- Plate on top of a boom where four hydraulic hoses from a mast end and four hoses along the boom begin.
- The boom is a 140 mm square tube with 10 mm corner radii. The plate stands across it, its rear face 308 mm ahead of the lift pivot.
- A cylinder's lugs begin 324 mm ahead of the pivot, on the middle line.
- Four bulkhead unions, M16 × 1.5, with nuts 24 mm across flats; two pairs, one on each side.
- Two more hoses, Ø16, pass through the middle, 12 mm either side of centre and 290 mm above the boom's axis. A 4 mm lead passes 38 mm to one side, at 250 mm.
- Allow 100 N of pull from each union, along the boom.
- Outdoors, moving with the boom; 60 a year.

The two through hoses must drop in from above, already fitted at their ends. So the plate is a fork: an open notch 110 mm wide and 106 mm deep, with two unions in each arm.

It is laser-cut from 8 mm S355, tumbled, and welded upright on the boom. Its front face is at 316 mm, 8 mm short of the cylinder's lugs.

The plate is 260 mm wide, so each arm measures 75 mm. The 17 mm holes lie 95 mm from the middle, leaving over 26 mm of steel on both sides. They are 43 mm apart in height, which leaves about 15 mm between the corners of two nuts for a spanner.

The foot is the weak section. Four pulls of 100 N act about 214 mm above it, on some 120 mm of flat tube: 85,600 / (120 × 8² / 6) = 67 MPa. The notch's lower corners have 8 mm radii.

The part in build123d (millimetres):

```python
"""Bulkhead, drawn lying flat: x runs across the boom from its middle, y up from the boom's axis, and z forward from the plate's rear face, 308 mm ahead of the lift pivot."""

from build123d import *

CUT = Mode.SUBTRACT
FITTING_HOLE = 17
BOOM = 140
BULKHEAD_T = 8
BULKHEAD_W = 260
BULKHEAD_TOP = 328
BULKHEAD_NOTCH = (110, 106)
BULKHEAD_Y, BULKHEAD_Z = 95, (305, 262)
SIDES = (-1, 1)


def holes(points, d):
    with Locations(*points):
        Circle(d / 2, mode=CUT)


BULKHEAD_HOLES = [(side * BULKHEAD_Y, z) for side in SIDES for z in BULKHEAD_Z]

with BuildPart() as plate:
    with BuildSketch():
        with Locations((0, BOOM / 2)):
            Rectangle(BULKHEAD_W, BULKHEAD_TOP - BOOM / 2, align=(Align.CENTER, Align.MIN))
        with Locations((0, BULKHEAD_TOP)):
            RectangleRounded(BULKHEAD_NOTCH[0], 2 * BULKHEAD_NOTCH[1], BULKHEAD_T, mode=CUT)
        holes(BULKHEAD_HOLES, FITTING_HOLE)
    extrude(amount=BULKHEAD_T)

result = plate.part
```
